The shaft of a servo motor carries 18 N m at starting, 600 N across at 44 mm and 300 N along either way, at up to 2,500 rpm. Positions are from the mounting face, minus to the rear. The output end is 22 h6 from +13 to +67, with an 8 x 7 x 45 key and M6 thread. A 24 mm lip seal runs at -1 to +6. Bearings of 25 mm bore (-5 to -20, locating) and 20 mm bore (-178 to -192, floating) support it. Between -32 and -144 sit shrunk-on core packs of 32 mm bore with a 5 mm tongue, and a balance ring at each end. A 15 mm hub with an M3 set screw sits at -210.5 to -219.5, angularly true to the tongue; an encoder on a 1:10 taper, 10 mm at -223, has an M4 screw. 6,000 a year.

Stress is low: at the front bearing 600 N x 56.5 mm gives 22 MPa in bending. The neighbours set the diameters, and plain C45 is enough. I turn it from bar, 302 mm long, and grind all seats in one holding so that they run true.

The diameters rise from both ends to a 35 mm collar at -28 to -32, which stops the rotor parts as they are shrunk on from the rear. Their seat is ground to 32 r6. The front bearing rests on a 30 mm shoulder at -20, with a 23.9 mm circlip groove in front of it. The 24 mm seal land is induction hardened against the lip.

The output keyway is 4 mm deep and open at the shaft's end. The core's keyway is 5 mm wide, its floor 13.5 mm from the axis. A flat 6.5 mm from the axis takes the hub's screw. All three point the same way and are milled in one holding, so the hub is timed to the core without setting.

The model, in FreeCAD:

```python
"""Shaft."""

import math
import FreeCAD as App
import Part
from FreeCAD import Vector

SPIGOT_H = 6
LEAD_IN = 0.5
FRONT_BEARING, Z_FRONT_BEARING = (25, 52, 15), -20  # 6205
REAR_BEARING, Z_REAR_BEARING = (20, 47, 14), -192  # 6204
SEAL = (24, 50, 7)  # DIN 3760 form A
Z_SEAL = SPIGOT_H - SEAL[2]
SHAFT_CLIP = (23.9, 1.2, 1.3)  # DIN 471 25
SHAFT_D, Z_SHAFT_END, Z_SHAFT_STEP = 22, 67, 13
KEY, KEYWAY_DEPTH, KEY_SETBACK = (8, 7, 45), 4, 0.5
END_THREAD, END_DRILL = 20, 24
CORE_SEAT, COLLAR_D, COLLAR_L = 32, 35, 4
CORE_FIT = 0.05
FRONT_NECK_D, REAR_NECK_D, TAIL_NECK_D = 30, 25, 19
CORE_KEYWAY = (5, 2.5)
SENSE_HUB = (15, 26, 9)
Z_SENSE = -210.5
HUB_PLAY = 0.08
SHAFT_FLAT = 6.5
FLAT_L = 7
TAPER_D, TAPER_L, Z_TAPER = 10, 12, -223  # 1:10
TAPER_END_D = TAPER_D - TAPER_L / 10
Z_TAIL = Z_TAPER - TAPER_L
TAIL_THREAD, TAIL_DRILL = 12, 15
SHEET_T, SHEETS = 0.5, 200
STACK_L = SHEET_T * SHEETS
Z_STACK_FRONT = -38
Z_STACK_REAR = Z_STACK_FRONT - STACK_L
Z_STACK = Z_STACK_FRONT - STACK_L / 2
RING_T = 6


def slope(angle):
    return math.tan(math.radians(angle))


def section(points):
    """A half section (radius, z), to revolve about Z."""
    corners = [Vector(r, 0, z) for r, z in points]
    return Part.Face(Part.makePolygon(corners + corners[:1]))


def slot(y, z, length, width, height):
    """A slot along Z, centred at z, from height y over the axis upwards; length is between the arc centres."""
    r = width / 2
    front, rear = z + length / 2, z - length / 2
    a, b = Vector(-r, y, rear), Vector(-r, y, front)
    c, d = Vector(r, y, front), Vector(r, y, rear)
    outline = Part.Wire([
        Part.LineSegment(a, b).toShape(),
        Part.Arc(b, Vector(0, y, front + r), c).toShape(),
        Part.LineSegment(c, d).toShape(),
        Part.Arc(d, Vector(0, y, rear - r), a).toShape(),
    ])
    return Part.Face(outline).extrude(Vector(0, height, 0))


Z_FRONT_SHOULDER = Z_FRONT_BEARING + FRONT_BEARING[2]
Z_COLLAR = Z_STACK_FRONT + RING_T
Z_CORE_END = Z_STACK_REAR - RING_T - 1
Z_FLAT = Z_SENSE - SENSE_HUB[2] - LEAD_IN
Z_KEY = Z_SHAFT_END - KEY_SETBACK - KEY[2] / 2
SHAFT_STEPS = [(SHAFT_D, Z_SHAFT_END), (SEAL[0], Z_SHAFT_STEP), (FRONT_BEARING[0] + 0.01, Z_SEAL), (FRONT_NECK_D, Z_FRONT_BEARING), (COLLAR_D, Z_COLLAR + COLLAR_L),
               (CORE_SEAT + CORE_FIT, Z_COLLAR), (REAR_NECK_D, Z_CORE_END), (REAR_BEARING[0] + 0.01, Z_REAR_BEARING + REAR_BEARING[2]), (TAIL_NECK_D, Z_REAR_BEARING - 1),
               (SENSE_HUB[0] - HUB_PLAY, Z_SENSE), (TAPER_D, Z_FLAT)]


def shaft_profile():
    """(radius, z) from the output end to the tail, with a lead-in on every outer corner but the tail's."""
    points = [(SHAFT_D / 2 - 1, Z_SHAFT_END), (SHAFT_D / 2, Z_SHAFT_END - 1)]
    for (d0, _), (d1, z) in zip(SHAFT_STEPS, SHAFT_STEPS[1:]):
        edge = min(LEAD_IN, abs(d1 - d0) / 8)
        step = [(d0 / 2, z), (d1 / 2 - edge, z), (d1 / 2, z - LEAD_IN)] if d1 > d0 else [(d0 / 2, z + LEAD_IN), (d0 / 2 - edge, z), (d1 / 2, z)]
        points += step if abs(d1 - d0) > 2 * LEAD_IN + 0.1 else step[::2]
    return points + [(TAPER_D / 2, Z_TAPER), (TAPER_END_D / 2, Z_TAIL)]


def centre_hole(size, core, thread, depth, z, way):
    """A tapped end hole with a 60 degree centre."""
    mouth = size / 2 + 0.6
    steps = [(0, 0), (mouth, 0), (size / 2, 0.6 / slope(30)), (size / 2, thread), (core / 2, thread), (core / 2, depth), (0, depth + core / 2 / slope(59))]
    return section([(r, z + way * along) for r, along in steps])


groove_d, _, groove_w = SHAFT_CLIP
origin, axis = Vector(0, 0, 0), Vector(0, 0, 1)

part = section([(0, Z_SHAFT_END), *shaft_profile(), (0, Z_TAIL)]).revolve(origin, axis, 360)
groove = section([(groove_d / 2, Z_FRONT_SHOULDER), (COLLAR_D, Z_FRONT_SHOULDER), (COLLAR_D, Z_FRONT_SHOULDER + groove_w), (groove_d / 2, Z_FRONT_SHOULDER + groove_w)])
part = part.cut(groove.revolve(origin, axis, 360))
part = part.cut(centre_hole(6, 5, END_THREAD, END_DRILL, Z_SHAFT_END, -1).revolve(origin, axis, 360))
part = part.cut(centre_hole(4, 3.3, TAIL_THREAD, TAIL_DRILL, Z_TAIL, 1).revolve(origin, axis, 360))
part = part.cut(slot(SHAFT_D / 2 - KEYWAY_DEPTH, Z_KEY + KEY[0] / 2, KEY[2], KEY[0], KEY[1]))
part = part.cut(slot(CORE_SEAT / 2 - CORE_KEYWAY[1], Z_STACK - 4, STACK_L + 8, CORE_KEYWAY[0], CORE_KEYWAY[0]))
part = part.cut(Part.makeBox(SENSE_HUB[0], SHAFT_FLAT, FLAT_L, Vector(-SENSE_HUB[0] / 2, SHAFT_FLAT, Z_FLAT)))

result = part.removeSplitter()
Part.show(result)
```
